Under the middle of a thin, slotted standing deck, a support is needed from one side arm to the other. With the middle of the deck's underside as datum, the two arms are 25 mm square tubes with 3 mm corners, their centres 252 mm to each side and their upper faces 8.85 mm down; the deck's own flanges reach 36 mm down, and nothing should hang below them. A person may put 1,335 N on the middle of the deck, with no yield at 1.5 times that; 20,000 a year, open to water and mud from above.

A strip on edge gives the most depth for its weight. I use 35 x 4 mm S355, which ends 1 mm above the flanges' lower edge. Even if it carried the whole load alone, the moment would be 1,335 x 0.504/4 = 168 N m on 817 mm³, or 206 MPa, and 309 MPa at 1.5 times. In fact the deck and its flanges share the load.

It is 529 mm long, to the arms' outer faces. The ends are notched to 8.85 mm high, so they fill the gap between deck and arms and lie on both. The notches begin 0.4 mm inside the arms' inner faces, close enough for a fillet weld down each. Their 2 mm inner corners clear the arms' 3 mm ones. One punch notches and parts the strip, which is bought at its final width; stitches join it to the deck before powder coating.

The part in CadQuery (millimetres):

```python
"""Stiffener. It halves the span of the slit deck, and lies on both arms.

The origin is at half the strip's height, 17.5 mm below the deck's underside, on one side face; x runs from arm to arm, and y points up.
"""

import cadquery as cq

SIDES = (-1, 1)
TUBE = 25
CORNER_R = 2
PLAY = 0.4  # from each notch to its arm's inner face
PLATE_T = 4  # the strip's thickness
FIT_UP = 0.15  # where welded pieces go into each other
SPAN = 504
TREAD_H = 38
TREAD_T = 2
ARM_DROP = TREAD_H - TREAD_T - TUBE - FIT_UP  # from the deck's top down to the arms, which slide in over the lip at the front flange's foot
NOTCH_X = (SPAN - TUBE) / 2 - PLAY  # the strip is notched for the arms from here outward
STIFFENER_L, STIFFENER_H = SPAN + TUBE, 35  # on edge under the middle of the deck, between two lines of drain slots
STIFFENER_END = ARM_DROP - TREAD_T  # its notched ends fill the gap between deck and arms

notches = (
    cq.Workplane("XY")
    .pushPoints([(s * (NOTCH_X + TUBE), -STIFFENER_END) for s in SIDES])
    .rect(2 * TUBE, STIFFENER_H)
    .extrude(PLATE_T)
    .edges("|Z")
    .fillet(CORNER_R)
)

stiffener = (
    cq.Workplane("XY")
    .rect(STIFFENER_L, STIFFENER_H)
    .extrude(PLATE_T)
    .cut(notches)
)

result = stiffener
```
